- Carries a soldering robot's head along a beam, reaching out round a fixed cover strip.
- Datum: rail blocks' top faces, z = 0, centre of the four blocks; x along travel.
- Blocks: centres x = ±57, y = ±50; M4 on a 26 mm square.
- Head: back face at z = 32; M4 screws at x = -82, -48, -14, y = ±49.5.
- Cover strip: y within ±41, z = 13 to 16. Beam lips begin at y = ±59, undersides at z = 12; side walls at ±72.
- Finger guards below reach z = -1.
- Belt clamp, already on the belt: top at z = 0, M4 threads at x = -8 and 4, y = 17. Two Ø3 pins at x = -17 and 13 stand 2 mm proud. The carriage slides on from minus x.
- Sensor flag: under z = 0, M3 screws at x = ±5, y = -14.
- End pads strike at z = 0 to 10.
- Moving weight 111 N; belt force 100 N peak.
- 300 a year.

The head can be reached only through two gaps, between cover strip and beam lips. I mill plate and two ribs from one block of 6061-T6, so no joint lies between blocks and head.

The plate is 176 × 140 × 10 mm. It passes 2 mm under the lips and presents its full thickness to the end pads. The 4 mm screw heads would foul the lips, so they sink 4.5 mm.

The ribs are 13 mm wide, which leaves 2 mm to the strip and 3 mm to the lip, and 4.5 mm of metal beside each M4 thread. They are 84 mm long, only as far as the head's six screws need.

A 3.1 mm slot under the plate, 2.5 mm deep, opens at the plus end. As the carriage slides on, the clamp's pins run up it; when the first pin meets the slot's end, the clamp screws line up unseen. The cost is the material milled away between the ribs.

The part in build123d (millimetres):

```python
"""X carriage. Here z counts from the rails' seats: the blocks' top faces, the brief's z = 0, lie at z = 28."""

import math
from build123d import *

PITCH = {3: 0.5, 4: 0.7, 5: 0.8, 6: 1, 8: 1.25}  # ISO coarse threads
CLEAR = {3: 3.4, 4: 4.5, 5: 5.5, 6: 6.6}  # ISO 273 medium
X_TRAVEL = 416


def grid(us, vs):
    return [(u, v) for u in us for v in vs]


def pair(half, middle=0):
    return (middle - half, middle + half)


BASE_HALF = 315
RAIL_Y = 50
BLOCK_H = 28
BLOCK_HOLES = grid(pair(13), pair(13))
CARRIAGE_TOP = BLOCK_H + 10
SINK = 4.5
CLAMP_FROM_IDLER = 36
CLAMP_Y, CLAMP_PIN_X, CLAMP_SLOT_W, CLAMP_SLOT_DEEP = 17, 15, 3.1, 2.5  # the clamp's two pins run up a slot under the carriage
CLAMP_SCREWS = grid(pair(6), (CLAMP_Y,))
SENSOR_Y = -21
FLAG_SCREWS = grid(pair(5), (7,))
X_AXIS = dict(bed=BASE_HALF, rail=300, carriage=88, blocks=57, idler=-246, home=-X_TRAVEL / 2, travel=X_TRAVEL)
BEAM_Z = 515
BEAM_SEAT_Y = 569
X_RIB = (43, 56)
HEAD_X, HEAD_SEAT_Y, HEAD_Z = -256, 501, 600
HOUSING_REAR = -8
HEAD_BOLT_XS = (-34, 0, 34)
DOWN = (Align.CENTER, Align.CENTER, Align.MAX)
CUT = Mode.SUBTRACT


def spots(face, level, points=((0, 0),)):
    """Places on a face such as "-y", their z pointing out of it; points give the other two coordinates."""
    k = "xyz".index(face[1])
    out = [(1 if face[0] == "+" else -1) * (i == k) for i in range(3)]
    return [Plane((*p[:k], level, *p[k:]), (0, 1, 0) if k == 0 else (1, 0, 0), out).location for p in points]


def shifted(points, by):
    return [(u + by[0], v + by[1]) for u, v in points]


def across(axis, low, high):
    """The sketch plane from which an extrusion runs between low and high along the axis."""
    return {"x": Plane.YZ.offset(low), "y": Plane.XZ.offset(-high), "z": Plane.XY.offset(low)}[axis]


def outline(points, plane=Plane.XY):
    """A closed sketch; a third number rounds that corner."""
    area = sum(a[0] * b[1] - b[0] * a[1] for a, b in zip(points, points[1:] + points[:1]))
    with BuildSketch(plane) as sketch:
        Polygon(*[p[:2] for p in (points if area > 0 else points[::-1])], align=None)
        for radius in sorted({p[2] for p in points if len(p) > 2 and p[2]}):
            fillet([v for v in sketch.vertices() if any(p[2:] == (radius,) and math.dist(p[:2], (v.X, v.Y)) < 1e-4 for p in points)], radius)
    return sketch.sketch


def rectangle(u0, u1, v0, v1, radius=0):
    return [(u0, v0, radius), (u1, v0, radius), (u1, v1, radius), (u0, v1, radius)]


def prism(axis, low, high, points, mode=Mode.ADD):
    extrude(outline(points, across(axis, low, high)), amount=high - low, mode=mode)


def drill(places, d, depth):
    with Locations(*places):
        Cylinder(d / 2, depth, align=DOWN, mode=CUT)


def tap(places, m, depth, blind=False):
    drill(places, m, depth)
    if blind:
        drill(places, m - PITCH[m], depth + 3 * PITCH[m])


def counterbored(places, m, depth):
    drill(places, CLEAR[m], depth)
    drill(places, 1.5 * m + 2, SINK)


def slots(places, length, width, depth, turn=0):
    with BuildSketch(*[Plane(p) for p in places]) as sketch:
        SlotOverall(length, width, rotation=turn)
    extrude(sketch.sketch, amount=-depth, mode=CUT)


def block_places(axis):
    return grid(pair(axis["blocks"]), pair(RAIL_Y))


def block_screws(axis):
    return [p for at in block_places(axis) for p in shifted(BLOCK_HOLES, at)]


def clamp_x(axis):
    """The belt clamp, from the middle of its carriage."""
    return axis["idler"] + CLAMP_FROM_IDLER - axis["home"]


def clamp_slot(axis):
    """From and to: as the carriage is slid on, the slot takes the clamp's pins, and its end lines up the screws."""
    return clamp_x(axis) - CLAMP_PIN_X - CLAMP_SLOT_W / 2, axis["carriage"] + 5


def carriage_holes(axis):
    t, (start, end) = CARRIAGE_TOP - BLOCK_H, clamp_slot(axis)
    slots(spots("-z", BLOCK_H, [((start + end) / 2, CLAMP_Y)]), end - start, CLAMP_SLOT_W, CLAMP_SLOT_DEEP)
    counterbored(spots("+z", CARRIAGE_TOP, block_screws(axis) + shifted(CLAMP_SCREWS, (clamp_x(axis), 0))), 4, t)
    tap(spots("+z", CARRIAGE_TOP, shifted(FLAG_SCREWS, (0, SENSOR_Y))), 3, t)


X_RIB_TOP = BEAM_SEAT_Y - HEAD_SEAT_Y + HOUSING_REAR
HEAD_BOLTS = grid(HEAD_BOLT_XS, pair(sum(X_RIB) / 2, BEAM_Z - HEAD_Z))

half, head = X_AXIS["carriage"], HEAD_X - X_AXIS["home"]
with BuildPart() as carriage:
    prism("z", BLOCK_H, CARRIAGE_TOP, rectangle(-half, half, *pair(70), 3))
    for side in (1, -1):  # two ribs reach round the cover strip
        prism("z", CARRIAGE_TOP, X_RIB_TOP, rectangle(-half, head + 44, side * X_RIB[0], side * X_RIB[1], 2))
    carriage_holes(X_AXIS)
    tap(spots("+z", X_RIB_TOP, shifted(HEAD_BOLTS, (head, HEAD_Z - BEAM_Z))), 4, 11, blind=True)

result = carriage.part
```
